Design the box that holds one motor's speed controller on a drone arm, and passes the motor's load down to the arm. Datum: the rotor's axis at the box's underside, x outward.

Below is a flat saddle. Above is a lid that carries the motor, with its underside at z = 19 mm. Four M4 screws at (-34, ±22) and (12, ±22) run from the saddle through the box into the lid, and carry 260 N of lift. The lid also needs M3 threads at (-83, ±23) and (-64, ±22), and a flat rim at least 2.5 mm wide inside all the screws for its gasket.

The board spans x = -82 to 14 and is 32 mm wide. It lies on a thin heat pad, and 3.2 mm holes at (-56, 0) and (10, 0) must place it for a blind plug. Leads enter from below through a 14 mm hole at x = 24. It loses about 35 W in hover, under the rotor's wash, in rain. 240 a year.

The box is heat sink and structure at once, so I mill it from solid 6061-T6. The board's heat goes straight into a 3 mm floor and out through 3 mm walls.

The outline is 126 × 56 mm. The pocket steps in round the M4 and M3 screws, which leaves solid columns between saddle and lid. The screws can be tightened fully without bending a wall, and they all stay outside the gasket. Between the columns the pocket is 33 mm wide, 0.5 mm clear of the board on each side.

Two pins, 3 mm in diameter and 2.5 mm high, are milled with the floor. They place the board within 0.1 mm, so the plug finds its socket.

Six grooves along each side, 1.2 mm wide and 0.8 mm deep, add 9.6 mm to the 19 mm height of the wall's surface, half as much again. They leave 2.2 mm of wall and run out before the outer end.

The model, in CadQuery:

```python
"""Controller case."""

from math import radians, tan
import cadquery as cq

PITCH = {2.5: 0.45, 3: 0.5, 4: 0.7, 5: 0.8, 6: 1}
CLEAR = {2.5: 2.9, 3: 3.4, 4: 4.5, 5: 5.5, 6: 6.4}
POD_SCREWS = [(x, y) for x in (-34, 12) for y in (-22, 22)]  # far enough out for a key to pass the arm's tube, which lies under the saddle
POD_WIRE_X = 24
POD_WIRE_D = 14
CASE_FROM, CASE_TO, CASE_W, CASE_H, CASE_WALL, CASE_R = -88, 38, 56, 19, 3, 4
CASE_GROOVES, CASE_GROOVE_W, CASE_GROOVE_DEPTH = [3 + 2.5 * i for i in range(6)], 1.2, 0.8
CASE_SAW, CASE_SAW_TO = 32, 26  # the grooves run out short of the outer end: their saw's diameter, and its last centre
LID_SCREWS, LID_THREAD = [(-83, y) for y in (-23, 23)], (8, 10)
HOOD_SCREWS = [(-64, y) for y in (-22, 22)]
CASE_BOSS_Y, CASE_BOSS_W = 16.5, 11
BOARD_PINS = [(-56, 0), (10, 0)]
BOARD_PIN = (3, 2.5)


def tapped(d, point, depth, drilled):
    """A tapped hole into the face at the point: thread, and beyond it the core hole with its drill point."""
    core = (d - PITCH[d]) / 2
    tip = drilled + core * tan(radians(20))
    return (
        cq.Workplane("XZ")
        .polyline([(0, 0), (d / 2, 0), (d / 2, -depth), (core, -depth), (core, -drilled), (0, -tip)])
        .close()
        .revolve(360, (0, 0), (0, 1))
        .translate(point)
    )


def pocket():
    """The case's pocket, which passes inside all the screws."""
    wall, boss, reach = CASE_W / 2 - CASE_WALL, CASE_BOSS_Y, CASE_BOSS_W / 2
    ledge = HOOD_SCREWS[0][0] + reach
    half = [(CASE_FROM + CASE_WALL, boss), (ledge, boss), (ledge, wall)]
    for x in sorted({x for x, _ in POD_SCREWS}):
        half += [(x - reach, wall), (x - reach, boss), (x + reach, boss), (x + reach, wall)]
    half.append((CASE_TO - CASE_WALL, wall))
    return (
        cq.Workplane("XY", origin=(0, 0, CASE_WALL))
        .polyline(half + [(x, -y) for x, y in reversed(half)])
        .close()
        .extrude(CASE_H)
        .edges("|Z")
        .fillet(4.2)
    )


def make_controller_case():
    case = (
        cq.Workplane("XY", origin=((CASE_FROM + CASE_TO) / 2, 0, 0))
        .box(CASE_TO - CASE_FROM, CASE_W, CASE_H, centered=(True, True, False))
        .edges("|Z")
        .fillet(CASE_R)
        .cut(pocket())
    )

    # the pins start inside the floor
    pins = cq.Workplane("XY", origin=(0, 0, CASE_WALL - 1)).pushPoints(BOARD_PINS).circle(BOARD_PIN[0] / 2).extrude(BOARD_PIN[1] + 1)
    case = case.union(pins)

    saw_x = (CASE_FROM + CASE_SAW_TO) / 2
    saw_y = (CASE_W + CASE_SAW) / 2 - CASE_GROOVE_DEPTH
    for z in CASE_GROOVES:
        case = case.cut(
            cq.Workplane("XY", origin=(0, 0, z))
            .pushPoints([(saw_x, -saw_y), (saw_x, saw_y)])
            .slot2D(CASE_SAW_TO - CASE_FROM + CASE_SAW, CASE_SAW)
            .extrude(CASE_GROOVE_W)
        )

    case = case.cut(cq.Workplane("XY").pushPoints(POD_SCREWS).circle(CLEAR[4] / 2).extrude(CASE_H))
    case = case.cut(cq.Workplane("XY").center(POD_WIRE_X, 0).circle(POD_WIRE_D / 2).extrude(CASE_WALL))
    for x, y in LID_SCREWS + HOOD_SCREWS:
        case = case.cut(tapped(3, (x, y, CASE_H), *LID_THREAD))
    return case


result = make_controller_case()
```
